A video monitor's control strip has open slots round its keys. This part covers them and gives the strip a clean face. Positions are in mm: x from the set's centreline, z up from the desk.

- Recess: 25 high, centred at z 24, right end x 171, corner radius 1.5, 3 deep. A sound grille ends at x −107 and must stay open.
- Slots to hide: z 16.8 to 35.5.
- Keys through it, centred at z 23: 10 × 10 at x −89, −71.5, −54, −36.5 and −12; 21 × 10 at x 10 and 36; 8 × 8 at x 71.5 and 89.5. They swing back up to 1 mm and must not rub.
- Power button: 9.5 × 12 at x 124, z 22.5.
- Lamps: 2.9 diameter at x 62.5, 80.5 and 109.5, z 21.5.
- Wiped and touched daily, indoors; 30,000 a year.

The part only has to cover and stay flat, so it is a 0.3 mm polycarbonate film with adhesive on its back, cut in one stroke on a steel-rule die.

At 276 × 24.2 mm it leaves 0.4 mm above and below in the recess and 0.5 mm at the right end. It stops 1.5 mm short of the grille. Its upper edge passes the slots by only 0.6 mm, so there the adhesive holds mainly on the webs between the slots; below them it has a band over 4 mm high.

Each window is 0.7 mm larger than its key or button. That gives at least 0.35 mm a side, enough for the small tilt of a swinging key. The lamp holes are 3.2 mm.

Window corners have a 1.2 mm radius, which a bent steel rule can follow and which does not start a tear. The narrowest web, between a lamp and an input key, is about 3 mm.

The model, in CadQuery:

```python
"""Control sheet, drawn flat as seen from the front: y here is the height above the desk, and the adhesive back lies on z = 0."""

import cadquery as cq

STRIP = (342, 25)
STRIP_Z = 24
SHEET_T = 0.3
KEYS = {  # x, width, height
    "phase": (-89, 10, 10), "chroma": (-71.5, 10, 10), "bright": (-54, 10, 10), "contrast": (-36.5, 10, 10), "menu": (-12, 10, 10),
    "minus": (10, 21, 10), "plus": (36, 21, 10), "input B": (71.5, 8, 8), "input A": (89.5, 8, 8),
}
KEY_Z = 23
LAMP_X, LAMP_Z, LAMP_D = (62.5, 80.5, 109.5), 21.5, 3.2
KNOB_X = 124
KNOB_Z = 22.5
KNOB_W = 9.5
KNOB_H = 12
SHEET = (32.5, STRIP_Z, 276, STRIP[1] - 0.8, 1.2)  # x, z, width, height, corner
SHEET_WINDOWS = [(x, z, w + 0.7, h + 0.7, 1.2) for x, z, w, h in [*((x, KEY_Z, w, h) for x, w, h in KEYS.values()), (KNOB_X, KNOB_Z, KNOB_W, KNOB_H)]]


def rounded_plate(x, z, w, h, r):
    return cq.Workplane("XY", origin=(x, z, 0)).rect(w, h).extrude(SHEET_T).edges("|Z").fillet(r)


sheet = rounded_plate(*SHEET)
for window in SHEET_WINDOWS:
    sheet = sheet.cut(rounded_plate(*window))

lamps = cq.Workplane("XY").pushPoints([(x, LAMP_Z) for x in LAMP_X]).circle(LAMP_D / 2).extrude(SHEET_T)
sheet = sheet.cut(lamps)

result = sheet
```
